An M5 inductive switch must drop out when a water monitor tilts past its working range, before it meets its stops. This part sits on the fixed 50 mm shaft and gives the switch its target. Above it is a ball bearing whose inner ring ends at 57 mm diameter and whose outer ring, which turns, begins at 57.6. Below, an M50 × 1.5 thread runs from 7.5 to 14 mm under the bearing, for a locknut 5.5 mm thick that clamps everything. A 4 mm key stands 1.5 mm out of the shaft. The housing's bore is 66 mm. The switch looks inward 4.5 mm under the bearing, and its gap is set by its thread. Seen from the bearing, clockwise from the key, it faces 70° to 170° in the working range, and 64° and 176° at the stops. Make 20 a year, for a greasy, damp place.

The switch senses steel and should lose it at two places, so I make a plain steel ring with two holes. C45 is turned on the tube, broached for the key, drilled in a jig and zinc-plated against damp.

The ring is 62 mm across, 2 mm clear of the housing all round. Its top millimetre is stepped down to 56 mm, so it presses on the bearing's inner ring and never touches the turning outer one. At 8.5 mm long it reaches 1 mm past the start of the thread: the nut can clamp it, and still has thread over its whole 5.5 mm.

Two 5 mm holes lie 4.5 mm from the top, at 64° and 176° from the keyway. At a stop the switch looks straight into a hole; at the end of the working range the hole's centre is still 3.2 mm away. The exact angle of drop-out is to be tested.

The part in build123d (millimetres):

```python
"""Tilt limit ring."""

from build123d import *

SLIP = 0.05  # a pilot is this much under its bore
K6 = 0.01  # a bearing's seat is this much over its bore
MAIN_BEARING = (50, 72, 12)
SHAFT_D = MAIN_BEARING[0]
SHOULDER_Z = -12
WORM_Z = -38
WHEEL_TOP = SHOULDER_Z - MAIN_BEARING[2]
WHEEL_BOTTOM = 2 * WORM_Z - WHEEL_TOP
RING_TOP = WHEEL_BOTTOM - MAIN_BEARING[2]
RING_D = 62
RING_L = 8.5
RING_KEY = (4, 4, 8)
RING_KEYWAY = 26.8
SWITCH_Z = RING_TOP - 4.5
NOTCH_D = 5
TILT_RANGE = (-20, 80)
OVERRUN = 6
TILT_STOPS = (TILT_RANGE[0] - OVERRUN, TILT_RANGE[1] + OVERRUN)
TILT_NOTCHES = [-90 - angle for angle in TILT_STOPS]
LIMIT_RING_OUTLINE = [(RING_D, -RING_L), (RING_D, -1), (56, -1), (56, 0), (SHAFT_D + K6 + SLIP, 0, 0.3), (SHAFT_D + K6 + SLIP, -RING_L, 0.3)]


def corners(outline):
    """An outline as (radius, z) corners, its chamfers written out."""
    points, out = [Vector(p[0] / 2, p[1]) for p in outline], []
    for k, p in enumerate(points):
        ends = [p + (points[j % len(points)] - p).normalized() * outline[k][2] for j in (k - 1, k + 1)] if len(outline[k]) > 2 else [p]
        out += [(q.X, q.Y) for q in ends]
    return out


def half_section(outline):
    with BuildSketch(Plane.XZ) as sketch:
        Polygon(*corners(outline), align=None)
    return sketch.sketch


def facing(origin, way, across=None):
    return Location(Plane(origin, x_dir=across, z_dir=way))


def limit_ports(angles):
    return [Rot(0, 0, angle) * facing((RING_D / 2, 0, SWITCH_Z - RING_TOP), (1, 0, 0)) for angle in angles]


angles = TILT_NOTCHES

with BuildPart() as part:
    revolve(half_section(LIMIT_RING_OUTLINE), Axis.Z)
    with Locations(limit_ports(angles)):
        Hole(NOTCH_D / 2, RING_L)
    Box(RING_KEYWAY, RING_KEY[0], RING_L, align=(Align.MIN, Align.CENTER, Align.MAX), mode=Mode.SUBTRACT)

result = part.part
```
